The blade of a snow pusher turns about an upright axis to throw snow left or right. This flat piece is the blade's half of the bearing and also sets its angle. All sizes run from that axis.

- It turns round a fixed disc, 89.4 mm in diameter and 3 mm thick, topped by a 1.5 mm spacer. A 0.5 mm washer lies on each of its faces, under a 114 mm cover. Height play once coated: 0.2 to 0.6 mm, whatever the coil's gauge.
- The disc may sit a few tenths off centre.
- An 8 mm pin drops in 75 mm behind the axis, to lock the blade straight and at 12.5° and 25° each way.
- It is welded to the blade's back plate, 88 mm ahead, and to two upright plates with inner faces 90 mm to either side, which run to 50 mm behind.
- Pin load: 1,470 N. Tipping: 80 N·m.
- Outdoors, wet; powder coat adds 0.07 mm a face.
- 20,000 a year.

Height play must not depend on the coil, so the ring is blanked from the same 3 mm S355 as the disc it turns on. The spacer less two washers then leaves 0.5 mm, and about 0.4 mm after coating.

The bore is 90.5 mm, 1.1 mm over the disc. That float lets the pin drop in even if the disc is clamped off centre; the cost is a little play in the blade's angle.

Five 8.5 mm holes lie on the 75 mm radius, 12.5° apart. Coated, they still pass an 8 mm pin. The steel between them is 16.3 − 8.5 = 7.8 mm wide, and 10.7 mm remains outside them. The pin bears at 1,470 / (8 × 3) = 61 MPa.

The front is straight for the back plate's weld, and the sides are straight from there to 50 mm behind the axis for the upright plates. Two sloping edges and a 90 mm arc close the rear. One compound die cuts everything; the ring is powder coated after welding.

The model, in FreeCAD:

```python
"""Swivel ring."""

from math import atan2, cos, radians, sin
import FreeCAD as App
import Part
from FreeCAD import Vector

PLATE_T = 3
CORNER_R = 3
RING_R, RING_REACH = 90, 88  # reach: from the back plate to the swivel's axis
RING_BORE = 90.5  # the ring floats, so that its pin drops in wherever the screws have clamped the small disc
GUSSET_TAIL = 50
INDEX_R, PIN_HOLE = 75, 8.5  # punched, for an 8 mm pin, with room for the powder coat
SWIVEL_STEP, SETTINGS = 12.5, 5

start = 2 * atan2(GUSSET_TAIL, RING_R)
rim_x, rim_y = RING_R * cos(start), RING_R * sin(start)
swivel_range = SWIVEL_STEP * (SETTINGS - 1)

rim = Part.Arc(Vector(rim_x, rim_y, 0), Vector(0, RING_R, 0), Vector(-rim_x, rim_y, 0)).toShape()
sides = Part.makePolygon([
    Vector(-rim_x, rim_y, 0),
    Vector(-RING_R, GUSSET_TAIL, 0),
    Vector(-RING_R, -RING_REACH, 0),
    Vector(RING_R, -RING_REACH, 0),
    Vector(RING_R, GUSSET_TAIL, 0),
    Vector(rim_x, rim_y, 0),
])
plate = Part.Face(Part.Wire([rim] + sides.Edges)).extrude(Vector(0, 0, PLATE_T))

corners = [
    e for e in plate.Edges
    if e.BoundBox.ZLength > PLATE_T / 2 and abs(e.CenterOfMass.x) > RING_R - 0.01
]
plate = plate.makeFillet(CORNER_R, corners)

holes = [Part.makeCylinder(RING_BORE / 2, PLATE_T + 2, Vector(0, 0, -1))]
for i in range(SETTINGS):
    angle = radians(90 - swivel_range / 2 + i * SWIVEL_STEP)
    pos = Vector(INDEX_R * cos(angle), INDEX_R * sin(angle), -1)
    holes.append(Part.makeCylinder(PIN_HOLE / 2, PLATE_T + 2, pos))

result = plate.cut(holes)
Part.show(result)
```
